- Stops a rod, and the sleeve round it, from turning in a fixed spine, while both slide lengthwise by different amounts.
- Distances are from the rod's axis, along the pin.
- Rod: 5.95 mm across; a keyway on the far side has its floor at 2.3 mm. The pin is fixed in the rod.
- Sleeve: 6.2 mm inside, 9.44 mm outside, with a 4 mm slot on the near side and a 2.4 mm slot on the far side.
- Spine: 13 mm bore; a 5 mm slot on the near side runs from the bore to the outer face at 8.5 mm. Nothing may stand out of that face.
- Torque on the rod: 161 N·mm, either way, from a magnet that pulls a drawer with about 7 N, 23 mm from the rod's axis.
- The pin goes in last, from outside, through the spine's slot.
- 600 a year; must not work loose.

Everything enters through one 5 mm slot, so the pin steps down from its head inward. Each step has one job:

- Head, 4.96 mm: runs in the spine's slot, ending 8.4 mm from the axis, just below the face.
- Shank, 3.95 mm: runs in the sleeve's near slot and seats in a counterbore of the rod.
- M3 thread: holds it in the rod, with threadlocker.
- Tip, 2.35 mm: runs in the far slot, so the sleeve is keyed on both sides.

The head meets the slot's flank about 7.1 mm out, so 161 N·mm gives 22.7 N. The weakest section is the thread's relief, 2.3 mm across. Even if the counterbore gave no support, it would see up to 22.7 × 6.6 = 150 N·mm, or 125 MPa; annealed 303 yields at about 200 MPa.

All diameters are turned from 303 bar in one set-up, which keeps them concentric; the running fits are only 0.04 to 0.05 mm. A 2.5 mm hexagon socket in the head takes the key.

The model, in CadQuery:

```python
"""Guide pin. Screwed through the rod: shank and tip key the sleeve, and its head takes the torque of rod and sleeve into the spine."""

import math
import cadquery as cq

PITCH = {2: 0.4, 2.5: 0.45, 3: 0.5, 4: 0.7, 6: 1}
SLIP = 0.04  # the guide pin's head is so much under the spine's slot
RUN = 0.05  # what runs in a bore or slot is so much under it, of which hard anodising takes half

SLOT_W = 5
NEAR_SLOT, FAR_SLOT = 4, 2.4  # the guide pin passes through both walls of the sleeve
PIN_THREAD, PIN_SEAT, PIN_TIP, PIN_NECK, PIN_TOP, PIN_KEY, PIN_KEY_DEPTH = 3, 1.5, -4.6, 5.2, 8.4, 2.5, 2  # heights from the rod's axis
KEYWAY_FLOOR = 2.3


def turned(profile):
    """Revolves a profile of (diameter, z) about z."""
    points = [(0, profile[0][1])] + [(d / 2, z) for d, z in profile] + [(0, profile[-1][1])]
    return cq.Workplane("XZ").polyline(points).close().revolve(360, (0, 0), (0, 1))


def key_pilot(top, flats, depth):
    """The hole from which a hexagon socket is broached, with room for the chips."""
    d, floor = flats + 0.05, top - depth - 0.2
    return (
        cq.Workplane("XZ")
        .polyline([(0, top), (d / 2, top), (d / 2, floor), (0, floor - 0.3 * d)])
        .close()
        .revolve(360, (0, 0), (0, 1))
    )


def key_socket(top, flats, depth):
    """A hexagon socket, to be cut into the end of a screw."""
    hexagon = (
        cq.Workplane("XY", origin=(0, 0, top - depth))
        .polygon(6, flats / math.cos(math.pi / 6))
        .extrude(depth)
    )
    return key_pilot(top, flats, depth), hexagon


def stud(d, pitch, length):
    """Profile of a threaded end under a shoulder at z = 0, with its lead-in and relief."""
    root = round(d - 1.4 * pitch, 1)
    return [(root, -length), (d, -length + (d - root) / 2), (d, -2 * pitch), (root, -2 * pitch), (root, 0)]


def barrel(d, low, high, edge=0.3):
    """Profile of a cylinder with both edges chamfered."""
    return [(d - 2 * edge, low), (d, low + edge), (d, high - edge), (d - 2 * edge, high)]


GUIDE_PIN = [
    *barrel(FAR_SLOT - RUN, PIN_TIP, 0, 0.2)[:2],
    (FAR_SLOT - RUN, -KEYWAY_FLOOR),
    *[(d, PIN_SEAT + z) for d, z in stud(PIN_THREAD, PITCH[PIN_THREAD], PIN_SEAT + KEYWAY_FLOOR)[1:]],
    *barrel(NEAR_SLOT - RUN, PIN_SEAT, PIN_NECK, 0.1)[:2],
    (NEAR_SLOT - RUN, PIN_NECK),
    *barrel(SLOT_W - SLIP, PIN_NECK, PIN_TOP, 0.2),
]

pilot, hexagon = key_socket(PIN_TOP, PIN_KEY, PIN_KEY_DEPTH)
pin = turned(GUIDE_PIN).cut(pilot).cut(hexagon)

result = pin
```
